Design the piece that joins a friction stay to the door of an electrical box. One sits inside the door's top flange, another inside the bottom flange. Sizes run from the axis of the stay's pivot pin.
- The flange is 1.52 mm steel with two 5.5 mm holes, 15 mm to one side of the pin and 75 mm to the other, in line with it. It is flat from 7.4 mm in front of that line to 7.5 mm behind.
- The part is fastened after the door has been hung, from outside the flange. Nobody can hold a nut inside.
- It carries the pin for good. The pin has a 5 mm end, 2.28 mm long, below a collar 8 mm wide and 1 mm thick.
- The stay's arm swings on the pin, its near face 7.35 mm from the flange.
- Load: 440 N across the pin when the door meets its stop.
- Water jets reach it. Yearly need: 4,000.

With no access for nuts, the bracket must hold the threads itself. It is a bar of 6.35 mm S235, which gives an M5 screw 6.35 mm of thread and leaves just the 1 mm that the pin's collar takes up before the arm. The outline is laser-cut; the pin's hole is drilled and the screw holes are tapped.

The bar is 108 mm long and 14.5 mm wide, so it lies on the flat of the flange and clears the bend. The pin stands between the two screws, so its pull is shared and doesn't prise the bar round one of them. The bending is 440 x 15 x 75 / 90 = 5,500 Nmm, or about 26 MPa beside the pin's hole.

That hole is 5.1 mm and goes right through, though the pin fills only 2.28 mm of it. The pin is welded from the far side, inside the hole, so nothing stands proud against the flange. Zinc plating follows the weld.

CAD program (OpenSCAD, mm):

```openscad
// Stay bracket.

$fn = 96;

PIN_D = 5;
BRACKET_SCREWS_X = [140, 230];
BRACKET_T = 6.35;
STAY_X = 155;

eps = 0.01;

module strip(start, end, width, radius = 3) {
    translate([start, -width / 2])
        offset(r = radius)
            translate([radius, radius])
                square([end - start - 2 * radius, width - 2 * radius]);
}

module hole(r) {
    translate([0, 0, -eps])
        cylinder(h = BRACKET_T + 2 * eps, r = r);
}

difference() {
    translate([-STAY_X, 0, 0])
        linear_extrude(height = BRACKET_T)
            strip(BRACKET_SCREWS_X[0] - 9, BRACKET_SCREWS_X[1] + 9, 14.5);

    hole(PIN_D / 2 + 0.05);

    for (x = BRACKET_SCREWS_X)
        translate([x - STAY_X, 0, 0])
            hole(5 / 2);
}
```
